- Carries the front wheels and the tipping skip of a toy dumper, and turns ±30° on the rear half.
- Datum: pivot axis at floor level; x forward, z up, in mm.
- Pivot: a 7.3 journal, tapering 1° downward, between a tongue at z 21.7 and a steel plate, 16 across, at z 17.4. A bowed washer, 12.5 across, lies on the plate and must be kept pressed to a height of 0.9; free, it stands higher. Axial play up to 0.3.
- Steering stops on the rear half: z 18 to 20, 17.4 to 19.8 off centre; at full lock their faces lie 1.5 ahead of the pivot.
- Axle: 2.4 wire at x 22.5, z 15.5; hub bosses 40.8 apart.
- Tyres: 31 across, 21.5 to 29.9 off centre; the mud flaps behind them must stay clear.
- Skip: 3 mm hinge pin at x 30, z 25.5, with heads 33.4 apart. The skip's lugs are 28.8 over their outsides. Its flat bottom rests at z 23.2, x 11 to 20. Tipped, its lugs' edges come down level at z 22.8.
- Loads: 2.4 N m bending at the pivot; 330 N on the tipping stop.
- Yearly need: 100,000.

Bearing, lugs and stops must keep their places to each other, which a single zinc die casting does at this volume. It is enamelled.

The round table is 17.4 mm across with a 7.6 mm hole that follows the journal's taper. A collar under it reaches down to z 17.65, so the play is 0.25 mm. The collar also shuts in the washer, whose pocket is 13 mm across, and stops it from being squeezed flat. Above the pocket the table is 3.4 mm thick, and 3 mm fillets lead it into the deck, where the bending passes.

From there two rails run to the nose, deepened to z 15.5. They carry the axle lugs below and the hinge lugs above. One crossbar with its top at z 23.2 holds the skip at rest. Another, 4.8 to 7.8 mm ahead of the hinge, catches it when tipped. The mud flaps slope, so they leave the die without slides, and their upright feet meet the steering stops.

The part in FreeCAD (millimetres):

```python
"""Front chassis."""

import FreeCAD as App
import Part
from FreeCAD import Vector
from math import acos, atan2, cos, degrees, hypot, radians, sin, sqrt, tan

WHEELBASE, PIVOT_X = 53, 30.5
HINGE_X, HINGE_Z = 60.5, 25.5
WALL = 1.2
DRAFT = 2
PIN_DRAFT = 1
CORNER = 0.5
FRAME_LOW = 18
FRAME_HALF = 20.2
TYRE_D = 31
AXLE_HOLE = 2.6
AXLE_Z, AXLE_LUG_W = TYRE_D / 2, 5.6
GUARD_IN = 19
GUARD_OUT = 30
ROOT_R = 3
JOURNAL_HOLE = 7.6
TABLE_D, TABLE_TOP, TABLE_SEAM, TABLE_LOW, SEAM_STEP = 17.4, 21.7, 20.3, 19.3, 0.2
WASHER_H = 0.9
LINK_TOP = 17.4
COLLAR_D, COLLAR_BORE, COLLAR_PLAY = 15.6, 13, 0.25  # shuts the washer in and limits its squeeze; the play is 0.2 once painted
COLLAR_LOW = LINK_TOP + COLLAR_PLAY
FLAP_FOOT, FLAP_TIP, FLAP_T = (1.5, 19.4), (9.7, 29), 1.5
FLAP_IN, FLAP_OUT, APRON_IN = 18.5, 29.3, 13.3
DECK_REAR, DECK_END, NOSE_IN, NOSE_HALF = 2, 11.2, 14.5, 16.5
DECK_WINDOWS = [(7, DECK_END - 1, 6, 11), (7, DECK_END - 1, -11, -6)]
KEEL_X, KEEL_LOW = 4, 15.5  # the rails are deeper from here to the nose bar
REST_W, NOSE_BAR = 2.2, (4.8, 7.8)  # the nose bar is measured from the hinge
EYE_R = 2.7
PIN_HOLE = 3.2
TROUGH_LOW = -2.3

UP = Vector(0, 0, 1)


def pad(box, z0, z1, radius=0):
    """A plan outline drawn from z0 to z1, up or down, narrowing by the draft angle."""
    x0, x1, y0, y1 = box
    lean = abs(z1 - z0) * tan(radians(DRAFT))
    side_view = [(x0, z0), (x1, z0), (x1 - lean, z1), (x0 + lean, z1)]
    front_view = [(y0, z0), (y1, z0), (y1 - lean, z1), (y0 + lean, z1)]
    if not radius:
        return prism(side_view, y0 - 1, y1 + 1).common(front_prism(front_view, x0 - 1, x1 + 1))

    # two crossing prisms, with a quarter cone in each corner
    x0, x1, y0, y1 = x0 + radius, x1 - radius, y0 + radius, y1 - radius
    r_low, r_high = (radius, radius - lean) if z0 < z1 else (radius - lean, radius)
    pieces = [front_prism(front_view, x0, x1)]
    for i, (x, y) in enumerate([(x1, y1), (x0, y1), (x0, y0), (x1, y0)]):
        centre = Vector(x, y, min(z0, z1))
        quarter = Part.makeCone(r_low, r_high, abs(z1 - z0), centre, UP, 90)
        pieces.append(quarter.rotated(centre, UP, 90 * i))
    return prism(side_view, y0, y1).multiFuse(pieces).removeSplitter()


def prism(side_view, y0, y1):
    """A side view (x, z) run across from y0 to y1."""
    points = [Vector(x, y0, z) for x, z in side_view]
    return Part.Face(Part.makePolygon([*points, points[0]])).extrude(Vector(0, y1 - y0, 0))


def front_prism(front_view, x0, x1):
    """A front view (y, z) run along from x0 to x1."""
    points = [Vector(x0, y, z) for y, z in front_view]
    return Part.Face(Part.makePolygon([*points, points[0]])).extrude(Vector(x1 - x0, 0, 0))


def plug(d, z0, z1, x=0, y=0, angle=PIN_DRAFT):
    """An upright round boss or cored hole, d across at z0, narrowing toward z1 by the draft angle."""
    high = abs(z1 - z0)
    return Part.makeCone(
        d / 2, d / 2 - high * tan(radians(angle)), high, Vector(x, y, z0), Vector(0, 0, z1 - z0)
    )


def cross_hole(x, z, d):
    return Part.makeCylinder(d / 2, 2 * GUARD_OUT, Vector(x, -GUARD_OUT, z), Vector(0, 1, 0))


def axle_lug(x, y0, top):
    """A U-shaped bearing lug under the left rail."""
    plan = (x - AXLE_LUG_W / 2, x + AXLE_LUG_W / 2, y0, FRAME_HALF)
    low = AXLE_Z - AXLE_LUG_W / 2
    lug = pad(plan, FRAME_LOW, low)
    edges = [e for e in lug.Edges if e.BoundBox.ZMax < low + 0.1 and e.BoundBox.XLength < 0.1]
    return lug.makeFillet(AXLE_LUG_W / 2 - CORNER, edges).fuse(pad(plan, FRAME_LOW, top))


def flap_underside():
    """Foot and tip of a mud flap's lower face, in side view."""
    (x0, z0), (x1, z1) = FLAP_FOOT, FLAP_TIP
    rise = atan2(z1 - z0, x1 - x0)
    x, z = x1 + FLAP_T * sin(rise), z1 - FLAP_T * cos(rise)
    return (x - (z - FRAME_LOW) / tan(rise), FRAME_LOW), (x, z)


def flap_room():
    """The room under the left mud flap."""
    foot, tip = flap_underside()
    top = FLAP_TIP[1]
    lean = (top - FRAME_LOW) * tan(radians(DRAFT))
    front_view = [
        (FRAME_HALF, FRAME_LOW), (2 * FLAP_OUT, FRAME_LOW), (2 * FLAP_OUT, top), (FRAME_HALF + lean, top)
    ]
    return prism([foot, (DECK_END + WALL, FRAME_LOW), tip], GUARD_IN, 2 * FLAP_OUT).common(
        front_prism(front_view, 0, 2 * DECK_END)
    )


def table_band(d, z0, z1):
    """A layer of the pivot table, filleted into the deck."""
    r, rear = d / 2, DECK_REAR + 0.3
    # centre of the root fillet, and the angle at which it touches the round
    x = rear - ROOT_R
    y = sqrt((r + ROOT_R) ** 2 - x**2)
    touch = degrees(atan2(y, x))
    lean = (z1 - z0) * tan(radians(DRAFT))
    table = Part.makeCone(r, r - lean, z1 - z0, Vector(0, 0, z0), UP, 360 - 2 * touch)
    table = table.rotated(Vector(0, 0, 0), UP, touch)
    # the root runs on into the deck
    plan = [(0, 0), (x, -y), (rear + 1, 1 - y), (rear + 1, y - 1), (x, y), (0, 0)]
    root = Part.Face(Part.makePolygon([Vector(px, py, z0) for px, py in plan])).extrude(Vector(0, 0, z1 - z0))
    for side in (y, -y):
        root = root.cut(plug(2 * ROOT_R, z0, z1, x, side, -DRAFT))
    return table.fuse(root).removeSplitter()


def hinge_lug(hinge):
    """The left lug that carries the hinge pin."""
    x0, x1, z = hinge - 2 * EYE_R, hinge + EYE_R + 0.3, TABLE_TOP + 0.2

    def touch(x, side):
        """Where the flank rising from (x, z) touches the eye."""
        dx, dz = x - hinge, z - HINGE_Z
        angle = atan2(dz, dx) + side * acos(EYE_R / hypot(dx, dz))
        return Vector(hinge + EYE_R * cos(angle), NOSE_IN, HINGE_Z + EYE_R * sin(angle))

    front, rear = touch(x1, 1), touch(x0, -1)
    arc = Part.Arc(front, Vector(hinge, NOSE_IN, HINGE_Z + EYE_R), rear).toShape()
    flanks = Part.makePolygon([
        rear,
        Vector(x0, NOSE_IN, z),
        Vector(x0, NOSE_IN, TABLE_TOP),
        Vector(x1, NOSE_IN, TABLE_TOP),
        Vector(x1, NOSE_IN, z),
        front,
    ])
    eye = Part.Face(Part.Wire([arc, *flanks.Edges])).extrude(Vector(0, NOSE_HALF - NOSE_IN, 0))
    top = HINGE_Z + 2 * EYE_R
    lean = (top - TABLE_TOP) * tan(radians(PIN_DRAFT))
    front_view = [(NOSE_IN, TABLE_TOP), (NOSE_HALF, TABLE_TOP), (NOSE_HALF - lean, top), (NOSE_IN + lean, top)]
    return eye.common(front_prism(front_view, x0 - 1, x1 + 1))


def make_front_chassis():
    axle, hinge, rest = WHEELBASE - PIVOT_X, HINGE_X - PIVOT_X, DECK_END + REST_W
    bar0, bar1 = (hinge + x for x in NOSE_BAR)
    # flap on its gusset and apron
    flap = (
        prism(
            [(FLAP_FOOT[0], FRAME_LOW), (DECK_END, FRAME_LOW), flap_underside()[1], FLAP_TIP, FLAP_FOOT],
            APRON_IN,
            FLAP_OUT,
        )
        .cut(flap_room())
        .cut(pad((-1, rest, 0, FLAP_IN), FLAP_TIP[1], TABLE_TOP))
    )
    # deck and rails, with room under the pivot table's rim
    deck = pad((DECK_REAR, DECK_END, -APRON_IN - CORNER, APRON_IN + CORNER), FRAME_LOW, TABLE_TOP)
    deck = deck.cut(pad((-TABLE_D, DECK_REAR + 0.2, CORNER - APRON_IN, APRON_IN - CORNER), FRAME_LOW, TABLE_LOW))
    rails = pad((DECK_END - WALL, bar1 + 0.2, -NOSE_HALF - 0.2, NOSE_HALF + 0.2), FRAME_LOW, TABLE_TOP, CORNER)
    # pivot table with a seam round its rim, and a collar underneath round the spring washer
    chassis = (
        deck.fuse(rails)
        .fuse(table_band(TABLE_D, TABLE_LOW, TABLE_SEAM))
        .fuse(table_band(TABLE_D - 2 * SEAM_STEP, TABLE_SEAM, TABLE_TOP))
        .fuse(plug(COLLAR_D, TABLE_LOW, COLLAR_LOW, angle=DRAFT))
        .removeSplitter()
    )
    for window in [(rest + 0.1, bar0 - 0.1, 0.1 - NOSE_IN, NOSE_IN - 0.1), *DECK_WINDOWS]:
        chassis = chassis.cut(pad(window, TABLE_TOP, FRAME_LOW, CORNER))
    keel = pad((KEEL_X, bar0, NOSE_IN, NOSE_HALF + 0.2), FRAME_LOW, KEEL_LOW, CORNER)
    for piece in (flap, hinge_lug(hinge), keel, axle_lug(axle, NOSE_IN, FRAME_LOW + 1)):
        chassis = chassis.fuse(piece).fuse(piece.mirror(Vector(0, 0, 0), Vector(0, 1, 0))).removeSplitter()
    # the bars on which the skip lies at rest and when tipped
    chassis = (
        chassis.fuse(pad((DECK_END + 0.1, rest, -NOSE_IN, NOSE_IN), TABLE_TOP, HINGE_Z + TROUGH_LOW, CORNER))
        .fuse(pad((bar0, bar1, -NOSE_IN - 1, NOSE_IN + 1), TABLE_TOP, HINGE_Z - EYE_R, CORNER))
        .removeSplitter()
    )
    # the room for the spring washer, and the holes
    return (
        chassis.cut(plug(COLLAR_BORE, LINK_TOP + WASHER_H, COLLAR_LOW, angle=-DRAFT))
        .cut(plug(JOURNAL_HOLE, TABLE_TOP, COLLAR_LOW))
        .cut(cross_hole(axle, AXLE_Z, AXLE_HOLE))
        .cut(cross_hole(hinge, HINGE_Z, PIN_HOLE))
        .removeSplitter()
    )


result = make_front_chassis()
Part.show(result)
```
